Inner half of a toy robot's left drive pod; it carries gearbox and rollers and bolts to the body.

Datum: the seam with the outer half; x outboard, y rearward, z above the floor.

- Rim corners (y, z, radius): (−75, 6.5, 11), (80, 6, 17), (73, 64, 14), (−45, 85, 46), (−79, 39, 44).
- Outer half: 5.2 posts ending at x 11.5, at (−31, 70), (−66, 18), (62, 55), (68.5, 33). Its wheel opening meets the seam from y 15 to 57.
- Body: flat at x −12; screws at (−14, 32), (−19, 54), (33, 55), (37, 33); 12 mm hollow pilot at (12, 53).
- Gearbox: base at x −6.5, 6 mm spigot at (36, 22.5); ears at x 5.6, at (10.2, 14.3) and (20, 44.3).
- Rollers 22 × 5.6 on the seam, 2 mm pins at (−51, 13), (60, 16).
- All screws 2.6 mm. No screws may show on the outboard side.
- Load: 8 N at the wheel, x 16.5; 0.18 N m stall torque.

Everything that carries load meets in this shell, so the gearbox and rollers are mounted here. It is moulded in ABS with a 2 mm wall, parted on the seam, and every boss stands along the pull.

The gearbox spigot drops into a 6.15 mm bore in a stout boss. The wheel's 8 N acts outboard of the ears, so the boss shares it with two posts, 5.2 mm across, which also hold the ears against the stall torque. Both posts run past the seam to reach the ears.

The four closing screws enter from the inner face through 5.5 mm wells. Each well ends in a socket 1.2 mm deep that centres the outer half's post, and a rib ties it to the side wall. A 1.2 mm tongue along the rim locates the halves; it is cut away at the wheel opening and at both rollers.

Roller pins press into 1.98 mm bores with a lead-in. The body's pilot enters a 12.2 mm hole, which also lets the motor's lead through.

The model, in build123d:

```python
"""Left pod inner. Here x counts from the robot's mid-plane, so the seam, the brief's x 0, lies at x = 58; y and z are the brief's."""

import math
from functools import cache
from build123d import *

WALL = 2
DRAFT = 1
RIB_DRAFT = 0.75
SHUT_OFF = 3
SCREW = (2.6, 8)
SMALL_SCREW = (2.2, 6)
PILOT, PILOT_DEPTH = {SCREW: 2.1, SMALL_SCREW: 1.8}, 18
SCREW_HOLE, WELL_D, WELL_FLOOR, SOCKET = 2.9, 5.5, 1.2, 1.2  # a well's socket takes the end of the post in the other shell
PIN_SEAT = 1.98
LIP, LEAD_IN = 1.2, 0.3
POD_SEAM = 58
POD_RIM = [(-75, 6.5, 11), (80, 6, 17), (73, 64, 14), (-45, 85, 46), (-79, 39, 44)]
POD_INNER_FACE = [(-68, 16, 8), (70, 12, 8), (62, 58, 12), (-40, 73, 26), (-64, 39, 36)]
POD_INNER_DEPTH = 12
POD_JOINT = 11.5  # from the seam to the ends of the posts
POD_SCREWS = [(-31, 70, 85), (-66, 18, 205), (62, 55, 50), (68.5, 33, 5)]  # y, z, and the way to the wall
ROLLERS, ROLLER_D, ROLLER_WIDTH = [(-51, 13), (60, 16)], 22, 5.6  # y, z
HIP_SCREWS = [(-14, 32), (-19, 54), (33, 55), (37, 33)]
HIP_WIRES = (12, 53)
HIP_PILOT = 12
AXLE = (36, 22.5)  # y, z
GEARBOX_X, GEARBOX_RISE = 51.5, 18
GEAR_STEP = 3
GEAR_LOW = 1.8
OUTPUT_WIDTH = 5
CLUSTER_LENGTH = GEAR_STEP + OUTPUT_WIDTH + 0.55
CASE_WALL = 1.4
CASE_TOP = GEAR_LOW + GEAR_STEP + CLUSTER_LENGTH + 0.15
CASE_EARS = [(22, 15.8), (22, -15.8)]
WHEEL_FROM = 17.5
WHEEL_WIDTH = 10
SIDE = Plane.YZ  # u = y, v = z, height toward +x


def sin(degrees):
    return math.sin(math.radians(degrees))


def cos(degrees):
    return math.cos(math.radians(degrees))


def tan(degrees):
    return math.tan(math.radians(degrees))


def rect(u0, u1, v0, v1, r=0):
    return [(u0, v0, r), (u1, v0, r), (u1, v1, r), (u0, v1, r)]


def bends(corners, inset=0):
    """For each corner of a polygon that is moved inward by inset: where its arc starts, its tip, where the arc ends, and the cosine of half its turn."""
    spots = [Vector(u, v) for u, v, _ in corners]
    way = math.copysign(1, sum(a.cross(b).Z for a, b in zip(spots, spots[1:] + spots[:1])))
    for k, spot in enumerate(spots):
        come, go = (spot - spots[k - 1]).normalized(), (spots[(k + 1) % len(spots)] - spot).normalized()
        turn = math.atan2(come.cross(go).Z, come.dot(go))
        tip = spot + Vector(0, 0, way).cross(come + go).normalized() * (inset / math.cos(turn / 2))
        r = max(corners[k][2] - inset * math.copysign(1, turn * way), 0.2) if corners[k][2] else 0
        reach = r * abs(math.tan(turn / 2))
        yield tip - come * reach, tip, tip + go * reach, math.cos(turn / 2)


def outline(corners, inset=0):
    """The closed wire of a polygon with rounded corners, moved inward by inset."""
    arcs, edges = list(bends(corners, inset)), []
    for (a, tip, c, weight), following in zip(arcs, arcs[1:] + arcs[:1]):
        if a != c:
            edges.append(Edge.make_three_point_arc(a, (a + c + tip * (2 * weight)) / (2 + 2 * weight), c))
        edges.append(Edge.make_line(c, following[0]))
    return Wire(edges)


def prism(at, corners, start, end, draft=0, inset=0):
    """The outline at height start over the plane, drawn to end; it narrows on the way by the draft."""
    first = at.offset(start) * outline(corners, inset)
    if not draft:
        return Solid.extrude(Face(first), at.z_dir * (end - start))
    return Solid.make_loft([first, at.offset(end) * outline(corners, inset + abs(end - start) * tan(draft))], ruled=True)


def peg(at, u, v, start, end, d, draft=0):
    """A round of diameter d at height start over the plane, drawn to end; it narrows on the way by the draft."""
    base, length = Plane(at.from_local_coords((u, v, start)), at.x_dir, at.z_dir * math.copysign(1, end - start)), abs(end - start)
    return Solid.make_cone(d / 2, d / 2 - length * tan(draft), length, base) if draft else Solid.make_cylinder(d / 2, length, base)


def bore(at, u, v, mouth, end, d, draft=0, lead=LEAD_IN):
    """A hole with a lead-in at its mouth."""
    return peg(at, u, v, mouth, end, d, draft) + peg(at, u, v, mouth, mouth + math.copysign(lead + 0.2, end - mouth), d + 2 * lead, 45)


def pillow(at, rim, face, depth, lean, full, inset=0):
    """A half shell's form: it swells from the outline rim on the plane to the flat outline face, depth above it and leaning along u and v. full 0.55 is a quarter ellipse; more is squarer."""
    net, crown = [], depth - inset * math.hypot(1, *lean)
    for high, blend in ((0, 0), (full, 0.1 * full), (1, 1 - 0.9 * full), (1, 1)):
        arcs = bends([[a + (b - a) * blend for a, b in zip(p, q)] for p, q in zip(rim, face)], inset)
        row = [(at.from_local_coords((p.X, p.Y, high * (crown + lean[0] * p.X + lean[1] * p.Y))), w) for a, tip, c, weight in arcs for p, w in ((a, 1), (tip, weight), (c, 1))]
        net.append(row + row[:1])
    spans = [slice(3 * k + first, 3 * k + last) for k in range(len(rim)) for first, last in ((0, 3), (2, 4))]
    flanks = [Face.make_bezier_surface([[p for p, _ in row[s]] for row in net], [[w for _, w in row[s]] for row in net]) for s in spans]
    ends = [Face(Wire([Edge.make_bezier(*(p for p, _ in row[s]), weights=[w for _, w in row[s]]) for s in spans])) for row in (net[0], net[-1])]
    return Solid(Shell(flanks + ends)).fix()


def pilot(at, u, v, joint, far, screw=SCREW):
    """The hole in which a screw cuts its thread."""
    return peg(at, u, v, joint, joint + max(min(far - joint, PILOT_DEPTH), -PILOT_DEPTH), PILOT[screw], RIB_DRAFT)


def post(at, u, v, joint, far, screw=SCREW):
    """A boss for a tapping screw."""
    return peg(at, u, v, joint, far, 2 * screw[0], -RIB_DRAFT) - pilot(at, u, v, joint, far, screw)


def rib(at, corners, tip, far):
    return prism(at, corners, tip, far, -RIB_DRAFT)


def tie(at, u, v, way, tip, far):
    """A rib from a boss to the wall beside it."""
    return rib(Plane(at.from_local_coords((u, v, 0)), at.x_dir * cos(way) + at.y_dir * sin(way), at.z_dir), rect(2.3, 14, -0.5, 0.5), tip, far)


def tube(at, u, v, tip, far):
    """The wall of a screw's well."""
    return peg(at, u, v, tip, far, WELL_D + 2.2, -RIB_DRAFT)


def well(at, u, v, joint, far, socket=True):
    """The way in for the screw's head, the hole for its shank, and the socket for the post."""
    cuts = [peg(at, u, v, joint - WELL_FLOOR, far, WELL_D, -RIB_DRAFT), peg(at, u, v, joint - WELL_FLOOR, joint, SCREW_HOLE)]
    return cuts + [peg(at, u, v, joint, joint + SOCKET, 2 * SCREW[0] + 0.3)] * socket


def lip(at, corners, way):
    """The tongue that runs along a shell's rim, into the rebate of the other."""
    return prism(at, corners, 0, way * LIP, inset=1.05) - prism(at, corners, 0, way * LIP, inset=WALL)


POD = SIDE.offset(POD_SEAM)
POD_WALL = POD_SEAM - POD_INNER_DEPTH  # the inner face, where the body's flat bears


def gearbox_plane(side=1):
    return Plane((side * GEARBOX_X, *AXLE), (0, -cos(GEARBOX_RISE), sin(GEARBOX_RISE)), (side, 0, 0))


@cache
def pod_inner_form(inset=0):
    return pillow(POD, POD_RIM, POD_INNER_FACE, POD_INNER_DEPTH, (0, 0), 0.64, inset).mirror(POD)


def pod_notches(outer):
    """Where the rollers and, in the outer shell, the wheel come through the sole."""
    way = 1 if outer else -1
    slot = lambda y, z, half, depth: prism(POD, rect(y - half, y + half, 0, z + 1.5), -way * 2, way * depth, SHUT_OFF)
    return [slot(y, z, ROLLER_D / 2 + 0.8, ROLLER_WIDTH / 2 + 0.3) for y, z in ROLLERS] + [slot(AXLE[0], ROLLERS[0][1], 21.2, GEARBOX_X + WHEEL_FROM + WHEEL_WIDTH + 1.2 - POD_SEAM)] * outer


@cache
def make_left_pod_inner():
    box = gearbox_plane()
    ear = CASE_TOP - CASE_WALL
    tubes, posts = [tube(POD, y, z, POD_JOINT + SOCKET, -15) for y, z, _ in POD_SCREWS], [post(box, u, v, ear, -8) for u, v in CASE_EARS]
    with BuildPart() as room:
        add(pod_inner_form(WALL))
        add(tubes + posts + [tie(POD, y, z, way, -0.5, -15) for y, z, way in POD_SCREWS], mode=Mode.SUBTRACT)
        add([peg(POD, y, z, -ROLLER_WIDTH / 2 - 0.3, -15, 4.6, -RIB_DRAFT) - bore(POD, y, z, -ROLLER_WIDTH / 2 - 0.3, -7.5, PIN_SEAT) for y, z in ROLLERS], mode=Mode.SUBTRACT)
        add(peg(box, 0, 0, 0, -8, 8.8, -DRAFT) - peg(box, 0, 0, 0, -8, 6.15, DRAFT), mode=Mode.SUBTRACT)  # takes the gearbox's spigot, and with it the wheel's load
    with BuildPart() as part:
        add(pod_inner_form())
        add(room.part, mode=Mode.SUBTRACT)
        add(lip(POD, POD_RIM, 1))
        add([fitting.split(POD) for fitting in tubes + posts])
        add([cut for y, z, _ in POD_SCREWS for cut in well(POD, y, z, POD_JOINT, -15)], mode=Mode.SUBTRACT)
        add([*pod_notches(False), prism(Plane.XY, rect(POD_SEAM, POD_SEAM + 2, AXLE[0] - 21, AXLE[0] + 21), 0, 9)], mode=Mode.SUBTRACT)
        with Locations(SIDE.offset(POD_WALL + WALL)):
            with Locations(*HIP_SCREWS):
                Hole(SCREW_HOLE / 2, WALL + 0.5)
            with Locations(HIP_WIRES):
                Hole(HIP_PILOT / 2 + 0.1, WALL + 0.5)
    return part.part


result = make_left_pod_inner()
```
